On its left side a round-bodied guide robot carries a lamp, which must stand out far enough to be seen from ahead and behind. This housing carries the lamp. Positions are from the torso's axis and the floor.

- Torso: 350 mm in diameter, a 3 mm shell. Screws of 3.5 mm come from inside, square to the shell, at 490 mm height straight to the side, and at 605 mm height 14 degrees before and behind that.
- Lamp board: 36 × 22 mm, underside at 671 mm height, centred 203 mm out, with two holes 27 mm apart along the outward line. Its lead comes through the shell at 635 mm.
- Lamp cover: sits on top at 667 mm, with two screws from below, 195 mm out and 19 mm to each side.
- Reach at most 300 mm out and 700 mm high.
- Passengers and luggage knock against it. 20 a year.

A hollow, rounded body with bosses at odd angles would need a mould with slides. For 20 a year I sinter it in PA12, then fill, sand and paint it.

The wall is 3 mm. The side toward the torso is open and cut to the 175 mm radius, so the pod sits on the shell and the shell closes it. It stands out 83 mm, to 258 mm from the axis, and its edges are rounded to 20 mm to let bags slide off.

Three 10 mm bosses run inward from the outer wall to the shell, each square to it, with 2.8 mm pilot holes for the screws. They also prop the wall against knocks.

On the flat top two small posts lift the lamp board by 4 mm, and a 12 mm hole between them passes the lead. The cover's screws go in through the open side before the pod is fitted.

The part in build123d (millimetres):

```python
"""Pod left."""

import math
from functools import cache
from build123d import *

R = 175  # torso and head
WALL = 3  # all covers
NECK = 709
POD_ROUND, POD_TOP = 20, 667
POD_SIDE = [(120, 647), (223, 647), (238, 625), (219, 480), (206, 462), (186, 454), (120, 454)]  # x and z, POD_ROUND inside the skin
POD_FLANKS = [((150, 73, 628), (164, 42, 470), (238, 42, 628)), ((150, 73, 628), (238, 42, 628), (172, 32, 647))]  # three points of each
LAMP_BOARD_X = 203
LAMP_HOLES = 27
CUT, KEEP = Mode.SUBTRACT, Mode.INTERSECT
SIDES = (1, -1)  # left, right


def sin(degrees):
    return math.sin(math.radians(degrees))


def cos(degrees):
    return math.cos(math.radians(degrees))


def facing(origin, way, across=None):
    """A place whose z points along way."""
    return Plane(origin, x_dir=across, z_dir=way).location


def radial(angle, radius, z):
    """A place on the torso's cylinder, angle degrees from the front toward the left: z outward, y up."""
    return facing((radius * sin(angle), -radius * cos(angle), z), (sin(angle), -cos(angle), 0), (cos(angle), sin(angle), 0))


def rod(places, d, z0, z1, mode=Mode.ADD):
    """A cylinder from z0 to z1 at each place, in the part being built."""
    with Locations(*places), Locations((0, 0, (z0 + z1) / 2)):
        Cylinder(d / 2, abs(z1 - z0), mode=mode)


def bore(places, d, z0, z1):
    rod(places, d, z0, z1, CUT)


def pair(apart, z=0):
    return [Pos(x * apart / 2, 0, z) for x in SIDES]


def each(*lists):
    """Every place of the last list within every place of the lists before it."""
    return lists[0] if len(lists) == 1 else [a * b for a in lists[0] for b in each(*lists[1:])]


ORIGIN = [Location()]


@cache
def pod_body(inset=0.0):
    with BuildPart() as body:
        with BuildSketch(Plane.XZ):
            Polygon(*POD_SIDE[::-1], align=None)
        extrude(amount=100, both=True)
        for side in SIDES:
            for flank in POD_FLANKS:
                a, b, c = (Vector(x, side * y, z) for x, y, z in flank)
                normal = (b - a).cross(c - a)
                split(bisect_by=Plane(a, z_dir=normal if normal.Y * side < 0 else -normal))
        offset(amount=POD_ROUND - inset, kind=Kind.ARC)
    return body.part


POD_SCREWS = [radial(90 + a, R, z) for a, z in ((0, 490), (14, 605), (-14, 605))]
LAMP_AT, COVER_SCREWS = Pos(LAMP_BOARD_X, 0, POD_TOP + 4), [Pos(195, side * 19, POD_TOP) for side in SIDES]


@cache
def make_pod_left():
    with BuildPart() as bosses:
        rod(POD_SCREWS, 10, -5, 100)
        add(pod_body(WALL / 2), mode=KEEP)
    with BuildPart() as pod:
        add(pod_body())
        add(pod_body(WALL), mode=CUT)
        add(bosses.part)
        bore(ORIGIN, 2 * R, 0, NECK)
        bore(POD_SCREWS, 2.8, -1, 13)
        rod(each([LAMP_AT], pair(LAMP_HOLES)), 7, -10, 0)  # the lamp's board
        bore(each([LAMP_AT], pair(LAMP_HOLES)), 2.3, -9, 0)
        bore([LAMP_AT], 12, -12, 0)
        bore(COVER_SCREWS, 3.4, -WALL - 1, 0)
    return pod.part


result = make_pod_left()
```
